- A cabinet door carries a soft sponge gasket, 12 mm wide and 6 thick. This part is the raised edge round the opening that presses into it; two of them make the full ring.
- Datum: centre of the gasket, on the front face of the cabinet bay.
- Gasket's middle line: 448 wide and 444 high. Its outer corners have a radius of 14, its inner ones 4.
- With the door shut, the free gasket's face would lie 12.5 mm in front of the bay. It is to be squeezed by 1.5.
- The bay is 2 mm stainless sheet. Its opening ends 217 to each side, 211 above and 216 below the datum. At each of its four corners a bend relief, a slit 2 mm high, runs on sideways from the opening to the bay's side, 245 from the datum, and round the bend into the side wall, to 7 behind the front face.
- Gasket force: 0.15 N per mm of edge. Dust and wet wiping, IP54.
- 240 a year.

An edge 12.5 + 1.5 = 14 mm high gives the squeeze, so the part is a 14 mm strip of 2 mm 304 standing on edge. The sheet's own thickness makes a narrow line that sinks into the sponge at 0.15 N/mm.

It is laser cut and folded into a U, 450 wide outside with legs of 223. A ring closed in one piece couldn't come off the brake's punch; two equal U's meet halfway up the sides and are welded there and to the bay. Their middle line is the gasket's, 448 x 444.

The bends have an inner radius of 4. The outer corner then stays 3.8 mm inside the gasket's rounded corner, where a sharp one would leave 1.3.

The strip lands on the bay's face, 5 mm or more from the opening's edge, which leaves room for the weld. Only at the four slits does it bridge a gap. Of each slit 245 - 225 = 20 mm lies outside the rim, where water and dust would pass the gasket by and IP54 would be missed. The slits must be welded shut over their whole length, the 7 mm in the side wall too, and ground flush before the rim goes on.

The model, in CadQuery:

```python
"""Seal rim. Half of the rim round a door's opening, whose edge sinks into the gasket."""

import cadquery as cq

SHEET = 2
CABINET_HALF = 150
DOOR_X = -170
DOOR_T = 1.5
GASKET_LINE = (224, 222)
GASKET_T = 6
GASKET_SQUEEZE = 1.5


def arch(w, h, height, r):
    """Block of half width w from y = 0 to h, with its two far corners rounded."""
    return (
        cq.Workplane("XY")
        .box(2 * w, h, height, centered=(True, False, False))
        .edges("|Z and >Y")
        .fillet(r)
    )


SEAL_RIM_H = -CABINET_HALF - DOOR_X - DOOR_T - GASKET_T + GASKET_SQUEEZE

w, h = [half + SHEET / 2 for half in GASKET_LINE]
rim = arch(w, h, SEAL_RIM_H, 4 + SHEET).cut(arch(w - SHEET, h - SHEET, SEAL_RIM_H, 4))

result = rim
```
